Each rudder of a drone turns on a pin that is drawn out upward when the rudder has to come off. Distances run up the hinge line from a point 4.1 mm below the rib that guides the pin's lower end.

- The lower bore goes through that rib, from 4.1 to 6.2 mm, and through a deck and its boss, from 18.5 mm to a bearing face at 26.8 mm. The fairing is hollow between them and below the rib.
- The rudder fills the space up to the upper bearing face at 305.8 mm. It is stiff and bears on the pin close to both faces.
- At the top, the pin is bonded into an M5 threaded end, whose thread has a root of 4.0 mm. The socket in it opens at 375.2 mm and ends at 381.2 mm.
- The bearings and the rudder are plastic, and are bored to suit the pin. The rudder's horn, from 165.9 to 168.9 mm, is anodised aluminium with a 3.2 mm bore for the pin.
- Load: 167 N from the rudder's push rod at the servo's peak.
- Rain and salt air, with no regular greasing.
- 120 a year.

Salt air and plain plastic bores call for a pin that resists rust, so I choose solid stainless steel 304. In salt water it would eat away bare aluminium, so the horn's bore must be anodised with the rest of the horn.

The threaded end sets the diameter. Within a 4.0 mm thread root, a 3 mm wire and its bond line leave a wall of about 0.5 mm, and a thicker wire would leave almost none. Three millimetres is ample: the rudder bridges the distance itself, so the wire works in shear beside the bearings. Even the whole 167 N on its 7 mm2 gives only 24 MPa.

I saw it to 380 mm. It then fills the 6 mm socket and reaches down to 1.1 mm, which is 3 mm below the rib. Nothing stands under it there, so the threaded end can screw fully home; but nothing would catch the wire either, and only the bond in the threaded end holds up its 21 g. If that let go, the wire would drop out of the upper bearing and free the top of the rudder in flight. So I roughen and degrease the wire's top 6 mm before it is bonded, and have each pin pulled by its threaded end with 100 N before it goes in. That is over 400 times the wire's weight, yet less than 2 MPa on the bond's 57 mm2. The wire stays plain, without step or groove, and slides out through every bore in one pull.

The model, in CadQuery:

```python
"""Hinge wire, up along z from its lower end, which lies at 1.1 mm in the brief's distances."""

import cadquery as cq

HINGE_D = 3
FIN_Z0 = 335
FIN_TOP = 691
RUDDER_TOP = 616
RUDDER_FOOT = cq.Vector(2650, 0, FIN_Z0)
RUDDER_HEAD = cq.Vector(2719, 0, RUDDER_TOP)
WIRE_END = (5, 12, 6)


def rudder_line(z):
    return RUDDER_FOOT + RUDDER_WAY * ((z - RUDDER_FOOT.z) / RUDDER_WAY.z)


RUDDER_WAY = (RUDDER_HEAD - RUDDER_FOOT).normalized()
WIRE_END_AT = rudder_line(FIN_TOP - 1)
HINGE_WIRE = (rudder_line(FIN_Z0 - 21), WIRE_END_AT - RUDDER_WAY * (WIRE_END[1] - WIRE_END[2]))
HINGE_WIRE_L = round((HINGE_WIRE[1] - HINGE_WIRE[0]).Length) - 1

result = cq.Workplane("XY").circle(HINGE_D / 2).extrude(HINGE_WIRE_L)
```
